- Strain relief for the cable of a stepper motor that rides on a lifting arm. Weight, bending and twist of the cable must not reach the motor's outlet.
- Datum: the motor's rear face and shaft axis.
- Motor: NEMA 17, 42 mm square. The rear face has four M3 threads, 5.5 mm deep, on a 31 mm square.
- Outlet: on the axis, 6 mm diameter, 6 mm long. The cable is 5.3 mm thick and leaves straight to the rear.
- From there the cable hangs free for about 300 mm. The arm swings 40° up and down, some 200 times an hour.
- A hand may catch the cable: 30 N in any direction.
- The part must stay within the motor's 42 mm square, seen from behind.
- Copper dust, no coolant.
- Make 60 a year.

The motor's rear threads are free to use, so a small angle of 1.5 mm DC01 goes there, laser-cut, folded once and painted.

- Its foot is 39 mm wide and takes two M3 screws 31 mm apart. With one screw, the cable's twist could turn it.
- The upright leg stands 3.2 mm from the axis. It clears the outlet by 0.2 mm and lets the cable run on straight beside it.
- Over the full width the leg is 8 mm high. From there a tongue 10 mm wide goes on to 22 mm. Its 6 mm waist holds a cable tie 15.5 mm from the motor, which is 9.5 mm past the outlet's end, so bending starts beyond the tie.
- The tongue is most stressed in its waist, when a hand pulls the cable towards the leg and so over the tongue's end. That end is 9 mm beyond the waist's root, and half the cable's thickness adds 2.65 mm: 30 N x 11.65 mm / 2.25 mm³ = 155 MPa. DC01 may yield from 140 MPa on, but a flat section folds only at 1.5 times that, 210 MPa. So the tongue still holds the cable, though such a pull may leave it slightly bent.

The model, in FreeCAD:

```python
"""Motor anchor. An angle on the motor's rear face, z = 0. It keeps the cable's weight, bend and twist off the outlet."""

import math

import FreeCAD as App
import Part
from FreeCAD import Vector

EDGE = 1
ANCHOR_FLANGE, ANCHOR_L, ANCHOR_W, ANCHOR_WAIST, ANCHOR_TIE_AT = 8, 22, 10, (6, 5), 15.5
MOTOR_ANCHOR_W = 39
MOTOR_ANCHOR_OFFSET = 3.2
MOTOR_HOLES = 31
SHEET = 1.5
CLEAR = {3: 3.4, 4: 4.5, 5: 5.5, 6: 6.6, 8: 9}


def both_ways(size):
    return (-size / 2, size / 2)


def mirrored(half):
    """A closed outline from its right half."""
    return [*half, *[(-u, v) for u, v in reversed(half) if u]]


def folded(x, end, height, span):
    """An angle of sheet with its outer faces at x and z = 0, bent with an inside radius of one thickness."""
    radius = 2 * SHEET

    def at(u, v):
        return Vector(x + u, span[0], v)

    def line(a, b):
        return Part.makeLine(at(*a), at(*b))

    def bend(r):
        middle = radius - r * math.sqrt(0.5)
        return Part.Arc(at(radius - r, radius), at(middle, middle), at(radius, radius - r)).toShape()

    foot = end - x
    profile = Part.Wire([
        line((0, height), (0, radius)),
        bend(radius),
        line((radius, 0), (foot, 0)),
        line((foot, 0), (foot, SHEET)),
        line((foot, SHEET), (radius, SHEET)),
        bend(radius - SHEET),
        line((SHEET, radius), (SHEET, height)),
        line((SHEET, height), (0, height)),
    ])
    return Part.Face(profile).extrude(Vector(0, span[1] - span[0], 0))


def tie_tongue(part, x):
    """Trims an anchor's flange at x to a waisted tongue along z, on which a tie holds the cable."""
    waist, (near, far) = ANCHOR_WAIST[0] / 2, (ANCHOR_TIE_AT + v for v in both_ways(ANCHOR_WAIST[1]))
    half = ANCHOR_W / 2
    outline = mirrored([(half, 0), (half, near), (waist, near), (waist, far), (half, far), (half, ANCHOR_L - EDGE), (half - EDGE, ANCHOR_L)])
    points = [Vector(x - SHEET, y, z) for y, z in outline]
    tongue = Part.Face(Part.makePolygon(points + points[:1])).extrude(Vector(2 * SHEET, 0, 0))
    scrap = Part.makeBox(2 * SHEET, 2 * MOTOR_ANCHOR_W, ANCHOR_L, Vector(x - SHEET, -MOTOR_ANCHOR_W, ANCHOR_FLANGE))
    return part.cut(scrap.cut(tongue))


anchor = folded(MOTOR_ANCHOR_OFFSET, MOTOR_ANCHOR_W / 2, ANCHOR_L, both_ways(MOTOR_ANCHOR_W))
anchor = tie_tongue(anchor, MOTOR_ANCHOR_OFFSET)
for y in both_ways(MOTOR_HOLES):
    anchor = anchor.cut(Part.makeCylinder(CLEAR[3] / 2, SHEET, Vector(MOTOR_HOLES / 2, y, 0)))

result = anchor.removeSplitter()
Part.show(result)
```
